150,000 robots a year need a duct that turns the fan's exhaust toward vents in the rear wall and quietens it. Datum: robot's centre on the floor; x left, y rearward, z up.

The fan blows toward −x from a mouth at x −28, y 130 to 154, z 32 to 51. It hangs on rubber and must not touch the duct. A sill on the chassis closes the space under the mouth. The floor is flat at z 20 out to radius 159, from where it slopes up to z 21.5 at radius 161; it has screw holes at (−52, 120.5) and (−74, 120.5). The rear wall's inner radius is 163; its vents lie between z 29 and 46, and those for this duct between x −80 and −48. The deck's underside is at z 71.

A foam pad, 50 x 28 x 4, has to line one wall without narrowing the air's way. Pressure is under 2,000 Pa.

The chassis floor serves as the duct's bottom, so the part is an open hood, 33.2 mm high, with walls of 1.7 mm; the outer one thins to 1.3 mm beside the fan's mouth. ABS is ample for this pressure.

Both openings are notches that run down to the open edge. The hood can therefore be lowered over the fan's mouth, and the mould's core forms both notches without a slide. The mouth's notch leaves 0.3 to 0.5 mm at the sides and 0.2 mm above, so the fan hangs clear at rest; whether it touches when shaken is to be tested. A little air escapes there, which I accept.

The second notch faces the rear wall obliquely and reaches z 48, just above the vents. That outer wall follows the robot's curve and stays about 4 mm or more inside it. Its corner at (−84, 134.8) lies at radius 158.8, still on the flat of the floor. At y 136 it would lie at radius 159.85, where the floor has already risen by 0.6 mm, so the hood would run into the chassis there and couldn't sit flat.

The front wall stands at y 124.5. With 4 mm of foam on it, the lining ends level with the edge of the mouth, so the passage keeps its width. Two lugs take the screws.

CAD program (build123d, mm):

```python
"""Exhaust duct."""

import math
from build123d import *

WALL = 2
DRAFT = 1
STEEP = 0.6  # draft of tall walls
CLEAR = 2.9
LUG_R = 3.4  # round a screw
FLOOR_Z = 20
VENT_Z = (29, 46)
FAN_TOP_Z = 51
FAN_MOUTH_X = -28
FAN_MOUTH_Y = (130, 154)
EXHAUST_SCREWS, EXHAUST_Y, EXHAUST_TOP_Z = [(-52, 120.5), (-74, 120.5)], 124.5, 53.2


def tan(a):
    return math.tan(math.radians(a))


def rect(x0, x1, y0, y1, r=0):
    with BuildSketch() as sketch:
        with Locations(((x0 + x1) / 2, (y0 + y1) / 2)):
            Rectangle(abs(x1 - x0), abs(y1 - y0))
        if r:
            fillet(sketch.vertices(), r)
    return sketch.face()


def outline(*points):
    """A closed outline through the points; a point in square brackets is the middle of an arc."""
    edges, ring = [], [*points, points[0]]
    for k, (a, b) in enumerate(zip(ring, ring[1:])):
        if isinstance(b, list):
            edges.append(Edge.make_three_point_arc(a, tuple(b), ring[k + 2]))
        elif not isinstance(a, list):
            edges.append(Edge.make_line(a, b))
    face = Face(Wire(edges))
    return face if face.normal_at().Z > 0 else -face


def hull(*circles):
    """The belt round circles (x, y, radius), which are listed anticlockwise."""
    def normal(a, b):
        return math.atan2(b[1] - a[1], b[0] - a[0]) - math.acos((a[2] - b[2]) / math.dist(a[:2], b[:2]))

    points = []
    for before, (x, y, r), after in zip(circles[-1:] + circles, circles, circles[1:] + circles):
        start = normal(before, (x, y, r))
        sweep = (normal((x, y, r), after) - start) % math.tau
        first, middle, last = ((x + r * math.cos(start + sweep * f), y + r * math.sin(start + sweep * f)) for f in (0, 0.5, 1))
        points += [first, list(middle), last]
    return outline(*points)


def straight(face, z0, z1):
    return Solid.extrude(face.moved(Pos(0, 0, z0)), (0, 0, z1 - z0))


def drafted(face, z0, z1, angle=DRAFT):
    """The outline at z0, extruded to z1 and narrowing by the draft angle."""
    solid, way = straight(face, z0, z1), math.copysign(1, z1 - z0)
    walls = [f for f in solid.faces() if abs(f.normal_at().Z) < 0.5]
    return solid.draft(walls, Plane((0, 0, z0), z_dir=(0, 0, way)), angle)


def peg(x, y, d, z0, z1, angle=DRAFT):
    """A round boss or hole of diameter d at z0."""
    plane, height = Plane((x, y, z0), z_dir=(0, 0, z1 - z0)), abs(z1 - z0)
    return Solid.make_cone(d / 2, d / 2 - height * tan(angle), height, plane) if angle else Solid.make_cylinder(d / 2, height, plane)


def bore(x, y, d, z0, z1):
    return peg(x, y, d, z0, z1, 0)


def join(*features):
    add([solid for feature in features for solid in feature.solids()])


def cut(*features):
    add([solid for feature in features for solid in feature.solids()], mode=Mode.SUBTRACT)


def exhaust_outline(inset=0):
    x = FAN_MOUTH_X + 4
    return outline((x - inset, EXHAUST_Y + inset), (x - inset, 157 - inset), (-46, 152.2 - inset), (-84 + inset, 134.8 - inset * 0.7), (-84 + inset, EXHAUST_Y + inset))  # within radius 159, where the floor is flat


def exhaust_notches():
    """Open below: over the fan's mouth, and toward the rear panel's vents."""
    return [drafted(rect(FAN_MOUTH_X + 1, FAN_MOUTH_X + 5, FAN_MOUTH_Y[0] - 0.6, FAN_MOUTH_Y[1] + 0.6), FLOOR_Z, FAN_TOP_Z + 0.2, STEEP),
            drafted(outline((-48, 147), (-48, 153), (-81, 139), (-81, 133)), FLOOR_Z, VENT_Z[1] + 2, STEEP)]


with BuildPart() as duct:
    join(drafted(exhaust_outline(), FLOOR_Z, EXHAUST_TOP_Z, STEEP), *[straight(hull((x, y, LUG_R), (x, y + 2.4, 3.3)), FLOOR_Z, FLOOR_Z + WALL) for x, y in EXHAUST_SCREWS])
    cut(drafted(exhaust_outline(1.7), FLOOR_Z, EXHAUST_TOP_Z - 1.8, STEEP), *exhaust_notches(), *[bore(x, y, CLEAR, FLOOR_Z, FLOOR_Z + WALL) for x, y in EXHAUST_SCREWS])

result = duct.part
```
